When a pipette dispenses, its carriage pushes the tip's piston down with 30 N. This part carries that push, then gets out of the way so that the tip can be ejected.

Datum: its 1.5 mm pivot pin, which crosses the carriage above the piston's centre. Sizes in mm, y rearward.
- Piston collar: 6 across, top face 17.8 below the pivot while the piston is drawn up.
- Lead screw's foot, fixed in the carriage: 6 across, centred over the pivot, from 2.5 to 6 above it.
- Carriage: a face at y −1.1, which ends 2 below the pivot, stops the part upright. Above it the slot is open to the front. The slot is 2 wide, and 3.6 wide behind the pivot from 2 below it upward.
- Return spring: 3 outside, 2.3 inside, pushing up with 2.1 N at home, at y −7.3, 1 below the pivot.
- Trip ledge, fixed and greased: 3 wide, its rounded edge at y 6.2. It stands 3.2 above the pivot when the carriage is 2 above home, and 5.2 at home.

By home the foot must be clear of the collar, having leaned under full load. One per instrument, 8,000 a year.

The push must be rigid, yet a fixed ledge must be able to break it. So the part is a strut with a horn.

The strut is 17.65 mm long, which leaves 0.15 mm over the collar for it to swing in. Its toe stands straight under the pivot, so thrust has almost no lever to tip it. The foot is 1.3 by 1.8 mm and sees 30 / 2.34 = 13 MPa on average, which acetal carries.

The horn reaches over the trip ledge to the rear. Its throat is a cam, steep at first, where the loaded foot is hardest to move, and flatter at the end. At home the part leans 12.3°, which moves the toe 17.65 × sin 12.3° = 3.8 mm, past the collar's 3 mm radius. The horn is 3.4 mm wide, since it takes the tripping force alone.

A tail to the front carries a 1.7 mm peg for the spring. Acetal also slides well on the greased ledge. The mould parts through the middle, with the gate on the tail's end, away from the sliding faces.

The part in build123d (millimetres):

```python
"""Thrust pawl. About its pivot, leaning as it does at home: a strut, a wider horn to the rear, and a tail to the front for its spring.
The horn's throat is a cam: steep at first, where the loaded foot is hardest to move, and flat at the end."""

from build123d import *

FLANGE_T = 4.5
COLLAR_T = 3
HEAD_HIGH = 13
HOOK_Z = 5.5
CATCH_PLAY = 0.3  # at home the piston hooks snap in this far under the collar
CATCH_Z = HOOK_Z + FLANGE_T + HEAD_HIGH - COLLAR_T - CATCH_PLAY
PIN_RUN = 1.65
PEG_L = 1.5
BOSS_Y = 6.2
PAWL_Z = 40.5
PAWL_W = 1.8
PAWL_FRONT = -1.1
PAWL_FOOT = (0, 1.3)
PAWL_GAP = 0.15
PAWL_HOME = 12.3
PAWL_SPRING_Y = -7.3
PAWL_L, PAWL_SPRING_Z = PAWL_Z - (CATCH_Z + COLLAR_T + PAWL_GAP), PAWL_Z - 1
HORN, HORN_R, HORN_W, HORN_ROOT, HORN_BACK, THROAT_R = (7.1, 4), 0.4, 3.4, (2, -1.6), BOSS_Y - 0.3, 1.6


def pins(plane, places, d, length, taper=0, mode=Mode.ADD):
    """Round bosses or holes in the part being built."""
    with BuildSketch(plane) as discs:
        with Locations(*places):
            Circle(d / 2)
    extrude(discs.sketch, length, taper=taper, mode=mode)


(toe, heel), (y, z), seat = PAWL_FOOT, HORN, PAWL_SPRING_Z - PAWL_Z
nape, haunch, throat = (3.9, 1.1), (3.8, -2.6), (HORN_BACK, z - HORN_R - THROAT_R)
with BuildSketch() as side:
    with BuildLine():
        Polyline((y, z + HORN_R), (4.8, 4.8), nape, (PAWL_FRONT, nape[1]), (PAWL_FRONT, -10), (toe, -PAWL_L), (heel, -PAWL_L), haunch, (HORN_BACK, -1.2), throat)
        RadiusArc(throat, (y, z - HORN_R), THROAT_R)
        ThreePointArc((y, z - HORN_R), (y + HORN_R, z), (y, z + HORN_R))
    make_face()
    for corner, radius in ((nape, 1), (haunch, 3)):
        fillet(side.vertices().sort_by_distance((*corner, 0))[0], radius)
with BuildPart() as pawl:
    with BuildSketch(Plane.YZ):
        add(side.sketch, rotation=PAWL_HOME)
        Rectangle(1.7 - PAWL_SPRING_Y, -2 * seat, align=(Align.MAX, Align.CENTER))
        Circle(1.9)
        Circle(PIN_RUN / 2, mode=Mode.SUBTRACT)
    extrude(amount=PAWL_W / 2, both=True)
    with BuildSketch(Plane.YZ.rotated((PAWL_HOME, 0, 0))):
        add(side.sketch)
        with Locations(HORN_ROOT):
            Rectangle(10, 10, align=Align.MIN, mode=Mode.INTERSECT)
    extrude(amount=HORN_W / 2, both=True)
    pins(Plane.XY.offset(seat), [(0, PAWL_SPRING_Y)], PAWL_W - 0.1, -PEG_L)

result = pawl.part
```
